A drone's rotor arm folds sideways by 112° at a joint, and this piece is the moving half, fixed to a 30 mm tube with a 28 mm bore. Measured from the joint's face on the tube's axis, the fixed half offers a flat face 41.8 mm across and a 6 mm upright pin 13.5 mm to one side, in a slot 12 mm high and 7 mm deep, between two lugs that stand 6.5 mm out of the face; a slope in the slot's floor, 6.5 mm from the pin's axis, ends the fold at 112°; beside the knuckle a disc spring 12.5 mm across needs a 0.78 mm gap, and a locking sleeve with a 42 mm bore pulls on a shoulder 12 mm outboard with its 35 mm lip, then slides back along the tube to unlock. The rotor lifts with up to 115 N at 390 mm from the face, a plug of 15.6 x 8.2 mm must pass through, the joint gets wet with spray, and 12,000 are needed a year.

Full lift gives 115 × 0.39 = 45 N·m at the face. Most of the piece is round, so it is turned from 6061 bar, which also makes the sleeve's shoulder true. The knuckle stands 6.5 mm out of the joint's face and bars a turning tool from it, so this face is milled with the knuckle and cheeks, in the same clamping to keep it square to the axis.

- The 41.8 mm register and its shoulder take the sleeve, which carries the flight load. The pin hole is 6.1 mm, so that the faces can seat without the pin holding them off.
- The barrel is 34.8 mm outside with a 30.2 mm socket 40 mm deep, for a bonded tube with two M3 cross screws. Its weakest section sees about 26 MPa.
- A 19 mm bore, set 3.5 mm off the axis on the side away from the pin, passes the plug's 17.6 mm diagonal.
- The knuckle is cut 11.16 mm high. Hard anodising on four cheeks closes the 0.84 mm gap to the spring's 0.78 mm.
- A flat beside the knuckle is the stop in the folded position.
- The tapered outer end lifts a sleeve that hangs on the thinner tube.

The model, in build123d:

```python
"""Hinge tongue."""

import functools
import math
from collections import namedtuple
from build123d import *

PITCHES = {3: 0.5, 4: 0.7, 5: 0.8}  # ISO 261 coarse threads
SPLIT = 312  # where fork and tongue meet
REGISTER_D, HINGE_BORE, HINGE_BORE_Y = 41.8, 19, -3.5  # the bore passes an XT60 plug
PIN_D = 6
PIN_Y = 13.5
PIN_PLAY = 0.1
KNUCKLE_W, KNUCKLE_R, KNUCKLE_RELIEF, SLOT_W = 13, 6, 10, 12
DISC_FITTED = 0.78
CHEEK_ALLOWANCE = 0.06  # for the coat on the four cheeks of fork and tongue
STOP_OFFSET = KNUCKLE_W / 2
TONGUE_RELIEF_Y, TONGUE_RELIEF_R = 4.5, 2
SHOULDER_X, TONGUE_TO, TONGUE_D = 324, 368, 34.8
TONGUE_SEAM_X, TONGUE_SEAM = 354, (0.7, 0.3)  # width and depth
TUBE_D = 30
TUBE_FROM = 328
TONGUE_BOND = 0.1
TONGUE_SCREW_X = 350
Bore = namedtuple("Bore", "at way d depth thread", defaults=[0])  # thread: how deep it is tapped; d is then the thread's size
ON_FLOOR = (Align.CENTER, Align.CENTER, Align.MIN)
CUT = Mode.SUBTRACT


def tan(angle):
    return math.tan(math.radians(angle))


def figure(points, plane=Plane.XY, radius=0):
    with BuildSketch(plane, mode=Mode.PRIVATE) as sketch:
        Polygon(*points, align=None)
        if radius:
            fillet(sketch.vertices(), radius)
    return sketch.sketch


def round_z(profile, mode=Mode.ADD):
    """Revolves (diameter, z) points."""
    revolve(figure([(d / 2, z) for d, z in profile], Plane.XZ), Axis.Z, mode=mode)


def round_x(profile, mode=Mode.ADD):
    """Revolves (diameter, x) points."""
    revolve(figure([(x, -d / 2) for d, x in profile]), Axis.X, mode=mode)


def bar(d, start, end, draft=0, mode=Mode.ADD):
    """A round boss or hole that narrows by its draft toward the end."""
    way = Vector(end) - Vector(start)
    with Locations(Plane(start, z_dir=way)):
        if draft:
            Cone(d / 2, d / 2 - way.length * tan(draft), way.length, align=ON_FLOOR, mode=mode)
        else:
            Cylinder(d / 2, way.length, align=ON_FLOOR, mode=mode)


def block(low, high, mode=Mode.ADD):
    with Locations(low):
        Box(*(Vector(high) - Vector(low)), align=Align.MIN, mode=mode)


def seat(bore):
    """Where a screw's head bears at the mouth of a hole."""
    return Plane(bore.at, z_dir=-Vector(bore.way)).location


@functools.cache
def drilled_room(d, depth, thread):
    pilot = d - PITCHES[d] if thread else d
    tapped = [(d, -thread), (pilot, -thread)] if thread else []
    with BuildPart() as part:
        round_z([(0, 1), (d, 1), *tapped, (pilot, -depth), (0, -depth - 0.3 * pilot)])
    return part.part


def drill(bores):
    for size in dict.fromkeys(bore[2:] for bore in bores):
        with Locations(*[seat(bore) for bore in bores if bore[2:] == size]):
            add(drilled_room(*size), mode=CUT)


def tube(outside, inside, length):
    with BuildPart() as part:
        with BuildSketch():
            Circle(outside / 2)
            if inside:
                Circle(inside / 2, mode=CUT)
        extrude(amount=length)
    return part.part


TONGUE_BORES = [Bore((TONGUE_SCREW_X - SPLIT, 0, s * TONGUE_D / 2), (0, 0, -s), 3, 7, 5) for s in (1, -1)]
TONGUE_CHEEKS = (-SLOT_W / 2, SLOT_W / 2 - DISC_FITTED - CHEEK_ALLOWANCE)  # the disc spring presses the lower one on the fork, and so holds a folded arm
TONGUE_OUTSIDE = [(REGISTER_D, SHOULDER_X - 0.5), (REGISTER_D - 1, SHOULDER_X), (TONGUE_D, SHOULDER_X), (TONGUE_D, TONGUE_TO - 3),
                  (TUBE_D + 1.3, TONGUE_TO)]  # its tapered end lifts a sleeve that hangs on the tube
TONGUE_SEAT = [(TUBE_D + 0.8, TONGUE_TO), (TUBE_D + 2 * TONGUE_BOND, TONGUE_TO - 0.8), (TUBE_D + 2 * TONGUE_BOND, TUBE_FROM)]


def from_split(profile):
    return [(d, x - SPLIT) for d, x in profile]


def knuckle(low, high):
    """The round about the hinge pin, as far as it lies within the register."""
    with BuildPart() as part:
        with BuildSketch(Plane.XY.offset(low)), Locations((0, PIN_Y)):
            RectangleRounded(KNUCKLE_W, KNUCKLE_W, KNUCKLE_R)
        extrude(amount=high - low)
        bar(REGISTER_D, (-10, 0, 0), (10, 0, 0), mode=Mode.INTERSECT)
    return part.part


def hinge_bores(pin_hole):
    bar(HINGE_BORE, (-20, HINGE_BORE_Y, 0), (20, HINGE_BORE_Y, 0), mode=CUT)
    bar(pin_hole, (0, PIN_Y, -25), (0, PIN_Y, 25), mode=CUT)


(low, high), (seam_w, seam_depth) = TONGUE_CHEEKS, TONGUE_SEAM
with BuildPart() as part:
    round_x(from_split([(0, SPLIT), (REGISTER_D, SPLIT), *TONGUE_OUTSIDE, *TONGUE_SEAT, (0, TUBE_FROM)]))
    with Locations(Plane.YZ.offset(TONGUE_SEAM_X - SPLIT)):
        add(tube(REGISTER_D, TONGUE_D - 2 * seam_depth, seam_w), mode=CUT)
    add(knuckle(low, high))
    with BuildSketch(Plane.YZ.offset(KNUCKLE_RELIEF)):  # room for the fork's lugs
        with Locations((TONGUE_RELIEF_Y + 10, low - 10), (TONGUE_RELIEF_Y + 10, high + 10)):
            RectangleRounded(20, 20, TONGUE_RELIEF_R)
    extrude(amount=-2 * KNUCKLE_RELIEF, mode=CUT)
    block((-10, PIN_Y + STOP_OFFSET, -25), (20, 25, 25), CUT)
    hinge_bores(PIN_D + PIN_PLAY)
    drill(TONGUE_BORES)

result = part.part
```
